Fitters climb a fixed ladder to reach a router's bridge. Each side of the ladder has a rail to hold, and this is its long sloping piece.

- Above a knee 200 mm over the floor, the ladder leans 8° towards the machine. The rail runs parallel to it, with its axis 260 mm out from that of the ladder's side tube.
- It starts 40 mm above the knee, measured along the slope.
- Ten short square ties hold it, the first 55 mm above the knee and the rest at 240 mm pitch.
- Its upper end meets the underside of a level top rail, 25 mm wide, 2,922 mm over the floor.
- A hand may pull 200 N any way, anywhere.
- Indoors, dusty, two a machine, 24 a year.

Square tube suits this better than round, because the ties can be sawn straight and welded to a flat side. I take 25 x 25 x 2 mm in S235, the same width as the top rail and easy to grip.

The length along the axis is (2,922 - 200 - 260 sin 8°) / cos 8° - 40 = 2,672 mm. The upper end is sawn at 8°, so that it lies flat under the level rail. The lower end is square.

The worst place is the top, 497 mm above the last tie. Even if the top rail gave no help, 200 N there makes 200 x 497 / 1,190 mm³ = 84 MPa square to a side, and about 107 MPa along a diagonal, well under the steel's 235 MPa.

The model, in build123d:

```python
"""Handrail. The origin is on its axis at the lower end; Z runs up the slope, and Y points away from the ladder."""

import math
from build123d import *

SKIN = 2
LADDER_LEAN = 8
LADDER_KNEE = (1200, 200)
FIRST_RUNG = 40
HANDRAIL = 25
HANDRAIL_OUT = 260
HANDRAIL_Z = 2922


def tan(degrees):
    return math.tan(math.radians(degrees))


def cos(degrees):
    return math.cos(math.radians(degrees))


def sin(degrees):
    return math.sin(math.radians(degrees))


def pad(outline, height, z=0, plane=Plane.XY, mode=Mode.ADD):
    with BuildSketch(plane.offset(z)) as sketch:
        Polygon(*outline, align=None)
    extrude(sketch.sketch, amount=height, dir=plane.z_dir, mode=mode)


def box_tube(w, h, wall, length, bevels=(0, 0)):
    """Hollow section along Z; its ends lean by the bevels, about X."""
    with BuildSketch(Plane.XY.offset(-h)) as sketch:
        RectangleRounded(w, h, 2 * wall)
        RectangleRounded(w - 2 * wall, h - 2 * wall, wall, mode=Mode.SUBTRACT)
    extrude(sketch.sketch, amount=length + 2 * h)
    a, b = (h * tan(angle) for angle in bevels)
    pad([(-h, -a), (h, a), (h, length + b), (-h, length - b)], 2 * w, -w, Plane.YZ, Mode.INTERSECT)


with BuildPart() as handrail:
    length = (HANDRAIL_Z - LADDER_KNEE[1] - HANDRAIL_OUT * sin(LADDER_LEAN)) / cos(LADDER_LEAN) - FIRST_RUNG
    box_tube(HANDRAIL, HANDRAIL, SKIN, length, (0, -LADDER_LEAN))

result = handrail.part
```
